Cover for the front half of a UV-C robot's base, 300 a year, with no budget for a large mould. Datum: floor, robot's centre, x forward.

- Above it, from z = 226, a shoulder of 486 × 496 with R169 corners, centred at (74, ±79); sit flush with it. A rear skirt meets you at x = 0.
- Castors sweep to 163 mm from those corner centres.
- Four brackets at 40 and 69 degrees round the corners from straight ahead; M4 threads at z = 124 and 148.
- Two M18 sonars at z = 135, 5 degrees round the corners.
- A scanner's recess, 330 wide, floor at z = 177, roof from 221 to 224.
- A stuck-on safety edge, 28 high, centred at z = 51; its lead enters at 52 degrees round the left corner.

Warm air must leave at the sides, above z = 165. Steps of 20 mm pass beneath. Stray UV-C and disinfectant reach the outside. The skirt comes off forward for service.

The outline bends in one direction only, so the skirt can be cut flat by router from 3 mm ABS, and bent hot over a simple form. No mould is needed. A laser would melt the edges and give off hydrogen cyanide. A 3 mm cutter fits the air slots, and rounds the lower corners of the scanner's notch, drawn sharp, to R1.5. The eight bracket holes are drilled after bending, with the form as their jig: hot sheet shrinks, and only 0.2% over the 561 mm between the outermost brackets is 1.1 mm, where the screws have 0.25 mm of play. Paint keeps the ultraviolet light off the plastic.

The inside radius is 166 mm, which clears the castors by 3 mm. The skirt starts 30 mm above the floor, over a 20 mm step, and is 194.5 mm high, leaving a 1.5 mm gap under the shoulder. It stops 0.5 mm short of the middle, so the two skirts never press on each other.

The scanner's opening is a notch, open at the top: a closed window would leave a strip only 3.5 mm high above the recess. Its ends are square to the sheet. Each side has six upright slots of 46 × 4 mm in the flat part for the warm air. Eight 4.5 mm holes take the bracket screws, two of 18.5 mm the sonars, and one of 10 mm the edge's lead.

The model, in build123d:

```python
"""Front skirt."""

import math
from typing import NamedTuple
from build123d import *

class Plan(NamedTuple):
    """A rounded square: half length, half width, corner radius and the corner's centre."""
    a: float
    b: float
    r: float
    cx: float
    cy: float


def polar(radius, *angles):
    return [(radius * math.cos(math.radians(a)), radius * math.sin(math.radians(a))) for a in angles]


CLEAR = {3: 3.4, 4: 4.5, 5: 5.5, 6: 6.6, 8: 9}  # clearance holes, ISO 273 medium
SHEET, BEND_R = 3, 3  # defaults for the functions below; the skirt gives its own values
WALL = 3
CLEARANCE = 30
PLATE_Z, PLATE_T = 100, 5
PLATE_TOP = PLATE_Z + PLATE_T
LEAD_GROMMET = (16, 10, 18)
BASE = Plan(243, 248, 169, 74, 79)
SHOULDER_Z = 226
BRACKET_ANGLES = [q + a for q in (0, 180) for a in (-69, -40, 40, 69)]  # round the corners, from straight ahead; the first four are this skirt's
SEAM, SKIRT_H = 1, SHOULDER_Z - 1.5 - CLEARANCE
BRACKET_HOLES = (19, 43)
SCAN_Z = 177
SCAN_W = 330
SONAR_ANGLES = (5, 355, 175, 185)
SONAR_Z = 135
SONAR_D = 18
BUMPER_Z = 51
EDGE_LEAD_ANGLE = 52
VENT_W, VENT_L, VENT_Z, SIDE_VENTS = 4, 46, 192, range(18, 70, 10)


def on_corner(plan, angle, inset):
    (c, s), = polar(1, angle)
    return math.copysign(plan.cx, c) + (plan.r - inset) * c, math.copysign(plan.cy, s) + (plan.r - inset) * s


def facing(point, angle):
    """An upright frame: z looks out at the angle, y is up."""
    (c, s), = polar(1, angle)
    return Location(Plane(point, (-s, c, 0), (c, s, 0)))


def on_skirt(angle, z, inset=0):
    return facing((*on_corner(BASE, angle, inset), z), angle)


def bent(plane, *corners, t=SHEET, r=BEND_R):
    """The section of a bent sheet, from the corners of its middle line."""
    points = [Vector(*p) for p in corners]
    ways = [(q - p).normalized() for p, q in zip(points, points[1:])]
    normals = [Vector(-w.Y, w.X) for w in ways]
    mitres = [normals[0], *[(m + n) / (1 + m.dot(n)) for m, n in zip(normals, normals[1:])], normals[-1]]
    left, right = ([p + m * (side * t / 2) for p, m in zip(points, mitres)] for side in (1, -1))
    face = Face(Wire.make_polygon(left + right[::-1]))
    for k in range(1, len(points) - 1):
        inner, outer = (left[k], right[k]) if ways[k - 1].cross(ways[k]).Z > 0 else (right[k], left[k])
        for point, radius in ((inner, r), (outer, r + t)):
            face = face.fillet_2d(radius, [face.vertices().sort_by_distance(point)[0]])
    return plane * face


def drills(d, places, depth=2 * SHEET + 2):
    """Holes through a sheet that lies within half the depth of each place."""
    return [Solid.make_cylinder(d / 2, depth, Plane(p * Pos(0, 0, -depth / 2))) for p in places]


def skirt(sonar_angles, lead_angle):
    """What both halves share; the half lies toward +x and stands on z = 0."""
    a, b = BASE.a - WALL / 2, BASE.b - WALL / 2
    with BuildPart() as half:
        extrude(bent(Plane.XY, (SEAM / 2, b), (a, b), (a, -b), (SEAM / 2, -b), t=WALL, r=BASE.r - WALL), SKIRT_H, dir=(0, 0, 1))
        add(drills(CLEAR[4], [on_skirt(t, PLATE_TOP + h - CLEARANCE) for t in BRACKET_ANGLES[:4] for h in BRACKET_HOLES], 10), mode=Mode.SUBTRACT)
        add(drills(SONAR_D + 0.5, [on_skirt(t, SONAR_Z - CLEARANCE) for t in sonar_angles], 10), mode=Mode.SUBTRACT)
        add(drills(LEAD_GROMMET[1], [on_skirt(lead_angle, BUMPER_Z - CLEARANCE)], 10), mode=Mode.SUBTRACT)  # the safety edge's lead
        with BuildSketch(Plane.XZ):  # air outlets in the sides
            with Locations(*[(x, VENT_Z - CLEARANCE) for x in SIDE_VENTS]):
                SlotOverall(VENT_L, VENT_W, rotation=90)
        extrude(amount=BASE.b, both=True, mode=Mode.SUBTRACT)
    return half.part


end = math.degrees(math.asin((SCAN_W / 2 - BASE.cy) / (BASE.r - WALL)))
with BuildPart() as front:
    add(skirt(SONAR_ANGLES[:2], EDGE_LEAD_ANGLE))
    with BuildSketch(Plane.XY.offset(SCAN_Z - CLEARANCE)):  # the scanner's notch, its ends square to the sheet
        ends = [on_corner(BASE, s * end, inset) for s, inset in ((1, 20), (1, -20), (-1, -20), (-1, 20))]
        Polygon(*ends[:2], (2 * BASE.a, 0), *ends[2:], align=None)
    extrude(amount=SKIRT_H, dir=(0, 0, 1), mode=Mode.SUBTRACT)

result = front.part
```
